One member has to serve eleven places in a demonstration car: across the floor, the deck and the roof. In each it joins two parallel side rails, or two uprights of the same section, square to both.

The rails are 20 x 20 mm with a 6 mm T-slot in every face, and their inner faces are 310 mm apart. The member's top must be flush with theirs. No bracket or screw head may show outside the rails.

On the floor and deck, trays and electronics are fixed to its top with M5 screws, at places that differ from bar to bar and may change later. At the roof someone may lean on its middle with 100 N. The car is used indoors. We need 110 a year.

Since the fixing points differ from place to place, drilled bars would mean several versions. A continuous slot makes one version do for all eleven, so I use the rails' own kind of section: 20 x 20 mm T-slot profile in 6063-T6.

It is sawn square at 310 mm and anodised, with no further machining. The saw works against a stop, because equal lengths and square ends are what keep the frame square.

The end slots take internal corner connectors with set screws, so nothing shows outside the rails. Slot nuts take the M5 screws on top.

With 100 N at the middle the moment is 100 x 310 / 4 = 7,750 N mm. The section modulus is about 720 mm³, so the stress is 11 MPa. A lighter section would carry that too, but would not match the rails' height and slots.

The model, in build123d:

```python
"""Cross bar."""

import math
from build123d import *

BAR = 20
BAR_CORNER = 1.5
SLOT = 6
LIP = 1.6
CHAMBER = 11  # width under the lips
CHAMBER_WALL = 3.4  # depth at which the webs begin
SLOT_DEPTH = 6.1
CORE = 4.2
HALF = BAR / 2
CROSS_BAR = 310


def sin(degrees):
    return math.sin(math.radians(degrees))


def cos(degrees):
    return math.cos(math.radians(degrees))


def slot_outline():
    """One T-slot, open toward +x."""
    floor = CHAMBER / 2 - (SLOT_DEPTH - CHAMBER_WALL)
    side = [(HALF, SLOT / 2), (HALF - LIP, SLOT / 2), (HALF - LIP, CHAMBER / 2), (HALF - CHAMBER_WALL, CHAMBER / 2), (HALF - SLOT_DEPTH, floor)]
    return [(x, -y) for x, y in side] + side[::-1]


length = CROSS_BAR
foot = 0
head = 0

with BuildPart() as bar:
    with BuildSketch(Plane.XY.offset(-HALF if foot else 0)):
        RectangleRounded(BAR, BAR, BAR_CORNER)
        with PolarLocations(0, 4):
            Polygon(*slot_outline()[::-1], align=None, mode=Mode.SUBTRACT)
        Circle(CORE / 2, mode=Mode.SUBTRACT)
    extrude(amount=length + HALF * (bool(foot) + bool(head)))
    if foot:
        split(bisect_by=Plane((0, 0, 0), z_dir=(-sin(foot), 0, cos(foot))), keep=Keep.TOP)
    if head:
        split(bisect_by=Plane((0, 0, length), z_dir=(-sin(head), 0, cos(head))), keep=Keep.BOTTOM)

result = bar.part
```
